A drone's stabilised camera hangs from one plate, which four rubber balls isolate from the airframe. Design that plate. The datum is the camera's vertical axis; x runs sideways and y aft, in mm.

- Balls above the plate at (±37, ±33): 8 mm necks, 14 mm bodies, grooves for a 2 mm sheet, 3 N/mm each.
- Motor below: four M2.5 screws on a 20 mm circle, at 45° to the axes. Cables pass down its centre in a bush for an 11.5 mm hole.
- Control board above, 46 mm square, on posts with M2.5 screws at (±19, ±19).
- An M2.5 stop screw at (0, -22.8).
- Two fixed safety posts, 5 mm across, at (0, ±35), with 12 mm washers 3 mm below the plate. They must not touch it in flight.
- Hanging mass about 1 kg; landings at three times its weight.
- 200 a year.

The balls' grooves fix the sheet at 2 mm. I rout it from phenolic laminate, which is light and insulates the control board above.

The outline follows the loads: a 50 mm square under the board, with four diagonal arms, 17 mm wide, out to the balls. That leaves 4.5 mm of sheet round each 8 mm neck.

In a 3 g landing each ball carries 7.4 N. The weakest section is where an arm leaves the square, beside the board's screw hole, 23 mm from the ball. There 14 mm of width remains, and the stress is about 18 MPa. The balls then give 2.5 mm, less than the 3 mm to the washers.

Two more ears, 16 mm wide, have 9 mm eyes for the safety posts. The posts have 2 mm of air all round, yet the 12 mm washers can't pass.

The model, in build123d:

```python
"""Damped plate."""

import math
from build123d import *

CLEAR = {2: 2.4, 2.5: 2.9, 3: 3.4}
SHEET_T = 2
DAMPER_X = 37
DAMPER_Y = 33
DAMPER_D = 14
DAMPER_NECK = 8
GM_BOLTS = 20
CABLE_HOLE = 11.5
STOP_R = 22.8
YAW_STOP_ANGLE, PITCH_STOP_ANGLE = 270, 240
DROP_EYE = 9
DROP_EAR = 16
DROP_Y = 35
GC_W = 46
GC_SCREWS = 38
BASE = (Align.CENTER, Align.CENTER, Align.MIN)
DOWN = (0, 0, -1)
SIDES = (1, -1)


def polar(r, angle, across=0):
    """The point at radius r along a direction, and across to its left."""
    c, s = math.cos(math.radians(angle)), math.sin(math.radians(angle))
    return (r * c - across * s, r * s + across * c)


def circle_of(d, count, start=0):
    return [polar(d / 2, start + 360 * k / count) for k in range(count)]


def circle_at(d, angles):
    return [polar(d / 2, angle) for angle in angles]


def square_of(x, y=None):
    return [(i * x / 2, j * (y or x) / 2) for j in SIDES for i in SIDES]


def hole(at, along, d, depth):
    return {"at": list(at), "along": list(along), "d": d, "depth": depth}


def through(points, d, top):
    return [hole((x, y, top), DOWN, d, top) for x, y in points]


def drill(holes):
    """Cuts the holes from the piece that is being built."""
    for h in holes:
        with Locations(Plane(tuple(h["at"]), z_dir=tuple(h["along"]))):
            Cylinder(h["d"] / 2, h["depth"], align=BASE, mode=Mode.SUBTRACT)
            if "tap" in h:
                Cylinder(h["tap"] / 2, h["tap_depth"], align=BASE, mode=Mode.SUBTRACT)


def corners(sketch):
    """The vertices at which a sketch's outline has a kink."""
    found = []
    for v in sketch.vertices():
        ways = [e % (0 if (e @ 0 - Vector(v)).length < 1e-5 else 1) for e in sketch.edges() if min((e @ 0 - Vector(v)).length, (e @ 1 - Vector(v)).length) < 1e-5]
        if len(ways) == 2 and abs(ways[0].dot(ways[1])) < 0.999:
            found.append(v)
    return found


GM_POINTS = circle_of(GM_BOLTS, 4, 45)
YAW_STOP, PITCH_STOP = circle_at(2 * STOP_R, (YAW_STOP_ANGLE, PITCH_STOP_ANGLE))
DAMPER_POINTS = square_of(2 * DAMPER_X, 2 * DAMPER_Y)
DROP_POINTS = [(0, s * DROP_Y) for s in SIDES]
DAMPED_HOLES = through([*GM_POINTS, *square_of(GC_SCREWS), YAW_STOP], CLEAR[2.5], SHEET_T)

with BuildPart() as plate:
    with BuildSketch() as outline:
        Rectangle(GC_W + 4, GC_W + 4)
        for s in SIDES:
            SlotCenterToCenter(2 * math.hypot(DAMPER_X, DAMPER_Y), DAMPER_D + 3, rotation=s * math.degrees(math.atan2(DAMPER_Y, DAMPER_X)))
        SlotCenterToCenter(2 * DROP_Y, DROP_EAR, rotation=90)
        fillet(corners(outline.sketch_local), 3)
        Circle(CABLE_HOLE / 2, mode=Mode.SUBTRACT)
        with Locations(DROP_POINTS):
            Circle(DROP_EYE / 2, mode=Mode.SUBTRACT)
        with Locations(DAMPER_POINTS):
            Circle(DAMPER_NECK / 2, mode=Mode.SUBTRACT)
    extrude(amount=SHEET_T)
    drill(DAMPED_HOLES)

result = plate.part
```
